Drips must not get past four push keys in a pump's sheet-metal panel. Design the seal behind the panel. Origin: panel centreline at its lower edge, y up the slope, mm.

The keys are 13 in diameter, in 13.4 holes at y 22, x −1.75, 14.75, 31.25 and 47.75. They move 0.3 inward and are returned only by small switches of 2.6 N, so the seal must neither push on them nor hold them down. Each key has a 15 mm brim whose front lies 2.4 behind the sheet's inner face.

Posts of 4.2 diameter stand on the sheet at (−14, 20), (23, 13.5) and (60, 20). The screen's frame begins at y 31. Detergent and alcohol may reach it. One per pump, 1,500 a year.

Squeezing a seal under the brims would load the switches, so this one seals on the keys' sides. It is soft closed-cell foam with an adhesive face, stuck to the panel and cut on a steel-rule die.

Its 12 mm holes hug the 13 mm keys with 0.5 mm of squeeze a side. At 2 mm thick it stays 0.4 mm clear of the brims. The sheet measures 68 × 21.6 mm: it passes between the outer posts with 0.9 mm at each end, stops 0.6 mm below the screen's frame, and has a 4.4 mm hole for the middle post. At least 1.7 mm of stuck land surrounds every panel hole. Whether the keys return freely against the foam's drag is to be tested.

CAD program (CadQuery, mm):

```python
"""Key gasket. Stuck behind the panel, it seals round each key's side and puts no load on the switch"""

import cadquery as cq

CLINCH = {3: 4.2, 4: 5.4}  # holes for clinch nuts and standoffs
KEY_X = 23
KEY_Y = 22
KEY_PITCH = 16.5
KEYS = [(KEY_X + (k - 1.5) * KEY_PITCH, KEY_Y) for k in range(4)]
KEY_GASKET, KEY_GASKET_Y, KEY_GASKET_T, KEY_WIPER = (68, 21.6, 2), 19.6, 2, 12  # its holes hug the keys
KEY_POSTS = [(KEY_X - 37, 20), (KEY_X, 13.5), (KEY_X + 37, 20)]
PLAY = 0.2

length, width, corner = KEY_GASKET

key_holes = cq.Workplane("XY").pushPoints(KEYS).circle(KEY_WIPER / 2).extrude(KEY_GASKET_T)
post_hole = cq.Workplane("XY").pushPoints([KEY_POSTS[1]]).circle((CLINCH[3] + PLAY) / 2).extrude(KEY_GASKET_T)

gasket = (
    cq.Workplane("XY", origin=(KEY_X, KEY_GASKET_Y, 0))
    .box(length, width, KEY_GASKET_T, centered=(True, True, False))
    .edges("|Z")
    .fillet(corner)
    .cut(key_holes)
    .cut(post_hole)
)

result = gasket
```
